A robot's carriage has a flat steel deck, 25.4 mm thick, 517 mm wide and 468 mm from front to back. An overhanging arm bends it from front to back with about 2 kN m. Please design the rib that stiffens the right half of it, and that also holds one leg of the control box's stand behind the deck.

From the deck's front edge and top face:

- The stand's leg is a 6.35 mm plate that lies flat against the rib's right side. Its three M8 x 20 screws stand at 555, 595 and 635 mm, 28.6 mm up, and enter from the right.
- A gear turns over the rib at 420 mm. Its underside is 67.5 mm above the deck.

The leg brings about 125 N down. Three hundred a year, indoors.

Depth is what stiffens a plate, and the gear limits it to 67.5 mm. A stock flat of 57.15 x 12.7 mm leaves 10 mm under the gear. Together with its half of the deck, about 258 mm wide, it raises the second moment of area from 0.35 to 1.66 x 10⁶ mm⁴, or 4.7 times.

The bar is 655 mm long, so it runs the deck's full depth and 187 mm past its back edge to reach the stand. There the leg's 125 N, about 130 mm out, stresses it by only a few MPa.

S235 welds to the deck. Sawing flat bar needs no tooling and leaves little waste; the front end is mitred at 45°. The three M8 holes are tapped through the full 12.7 mm, enough thread that no nuts are needed on the far side. They are tapped after welding.

CAD program (FreeCAD, mm):

```python
"""Right rib."""

import math
import FreeCAD as App
import Part
from FreeCAD import Vector

PLATE_13 = 12.7
SEAT_STOCK = 2
GUIDE_30_TOP = 42
DECK_Y = SEAT_STOCK - GUIDE_30_TOP
DECK_RIB_H = 57.15
DECK_RIB_MITRE = 45
DECK_RIB_END = (326, 615)
STAND_SCREW_D = 8
STAND_SCREW_Y = (515, 555, 595)


def deck_rib(end):
    nose = DECK_RIB_H * math.tan(math.radians(DECK_RIB_MITRE))
    corners = [(0, 0), (end - DECK_Y, 0), (end - DECK_Y, DECK_RIB_H), (nose, DECK_RIB_H)]
    points = [Vector(-PLATE_13 / 2, y, z) for y, z in corners]
    return Part.Face(Part.makePolygon(points + points[:1])).extrude(Vector(PLATE_13, 0, 0))


rib = deck_rib(DECK_RIB_END[1])
holes = [Part.makeCylinder(STAND_SCREW_D / 2, PLATE_13 + 1,
                           Vector(-PLATE_13 / 2 - 0.5, y - DECK_Y, DECK_RIB_H / 2), Vector(1, 0, 0))
         for y in STAND_SCREW_Y]

result = rib.cut(holes)
Part.show(result)
```
